Neighbouring UPS cable lugs, at 400 V and 6 kV impulse, need an insulating wall between them. It hangs from the clear cover over the lugs and comes away with it.

Heights count from the lower lug bolt, depths back from the cover's inner face.

- **Cover:** 2 mm thick, with slots 14.4 x 2.2 mm centred at heights -27 and 33.
- **Copper:** bars 25 mm wide at 35 mm pitch. Lug bolts are at heights 0 and 30, and the nut plates behind them end at depth 53.
- **Cleat:** its front is at depth 40, from height 45 to 65.
- **Switch case:** starts at height 68.
- **Rear screen:** its face is at depth 68, and its folded foot comes forward at height -90.

The wall carries only its own weight and the odd push from a cable. Indoors, 0 to 40 °C. Twelve per panel, 7,200 a year.

The wall has to fill the gap between two lugs without touching what surrounds them. It is flat 2 mm polycarbonate of V0 grade, cut on a steel-rule die, a cheap tool that suits 7,200 a year.

Bars 25 mm wide at 35 mm pitch leave 10 mm, so a 2 mm wall stands 4 mm from each.

It is 62 mm deep, which passes the nut plates by 9 mm and stops 6 mm short of the rear screen. From height 43 upward it steps back to 39.5 mm, because the cleat's face lies at 40. The top edge ends 0.5 mm below the switch case, and the bottom edge 2 mm above the screen's foot.

Two tabs, 14 mm long and 2 mm proud, fill the cover's thickness. The slots leave 0.1 mm on each flank for cement. Two tabs 60 mm apart also keep the wall from swivelling.

CAD program (CadQuery, mm):

```python
"""Terminal barrier. x = 0 is the cover's inner face, and depths run to -x; y = 0 is at height 3, midway between the tabs."""

import cadquery as cq

BARRIER_THICK = 2
GUARD_THICK = 2
GUARD_CORNER = 3
TERMINAL_BARRIER = [(0, -91), (0, 64.5), (-39.5, 64.5), (-39.5, 40), (-62, 40), (-62, -91)]
LUG_BARRIER_TAB = 14
LUG_BARRIER_TAB_PITCH = 60

barrier = (
    cq.Workplane("XY")
    .polyline(TERMINAL_BARRIER)
    .close()
    .extrude(BARRIER_THICK)
    .edges("|Z")
    .fillet(GUARD_CORNER)
)

tabs = (
    cq.Workplane("XY")
    .pushPoints([(0, -LUG_BARRIER_TAB_PITCH / 2), (0, LUG_BARRIER_TAB_PITCH / 2)])
    .rect(2 * GUARD_THICK, LUG_BARRIER_TAB)
    .extrude(BARRIER_THICK)
    .edges("|Z")
    .fillet(0.5)
)

result = barrier.union(tabs)
```
